A furnace chamber hangs in its frame on four feet, level plates 280 mm wide that stand out from the water jacket, and each foot needs an upright rib along either edge to carry its load into the jacket. The jacket is a stainless cylinder of 1,570 mm outer radius with a wall of only 6 mm; from its axis the foot reaches out to 1,830 mm, rests on a beam whose middle is at 1,740 mm, and has bolts 70 mm to either side of its centreline, which a socket must reach from above. A foot bears up to 32 kN, a quarter of the 60 kN chamber and of 68 kN that could hang from it; cables pass round the jacket 500 mm above the foot, the surfaces stay cool but may be damp, and three furnaces a year take 24 ribs.

Each rib takes 16 kN at a lever of 1,740 - 1,565 = 175 mm, so 2.8 kN m has to enter a 6 mm jacket. The thin wall, not the rib, sets the shape.

The rib is therefore 360 mm high where it meets the jacket. The greatest load along that edge is then 6 x 2.8 kN m / 360² = 130 N/mm; at half the height it would be four times as much. In the 12 mm plate itself, bending comes to only 11 MPa.

It is laser-cut from 304 plate, which welds to the stainless jacket and needs no paint. Along the foot it is 265 mm long, right to the foot's outer end. It is 60 mm wide at the top and slopes down to 10 mm at the tip, as the moment fades toward the load. Set flush with the foot's edges, the pair leaves 256 mm clear between them for the bolts. The upright edge is cut straight: across 12 mm the jacket curves away by just 1 mm, which the weld fills.

CAD program (OpenSCAD, mm):

```openscad
// Foot gusset, drawn lying flat. Its origin is the corner between jacket and foot:
// x runs outward from the jacket, y up from the foot's top, z through the plate.

$fn = 96;

FRAME_AT = 1740;  // middle of the frame's legs and beams, from the chamber's axis
LEG = [180, 180, 8];
FRAME_OUT = FRAME_AT + LEG[0] / 2;
JACKET_R = 1570;
FOOT_W = 280;
FOOT_GUSSET_H = 360;
FOOT_GUSSET_T = 12;
FOOT_GUSSET_TOP = 60;

GUSSET_R = sqrt(pow(JACKET_R, 2) - pow(FOOT_W / 2 - FOOT_GUSSET_T, 2));

length = FRAME_OUT - GUSSET_R;

linear_extrude(height = FOOT_GUSSET_T)
    polygon([
        [0, 0],
        [length, 0],
        [length, 10],
        [FOOT_GUSSET_TOP, FOOT_GUSSET_H],
        [0, FOOT_GUSSET_H]
    ]);
```
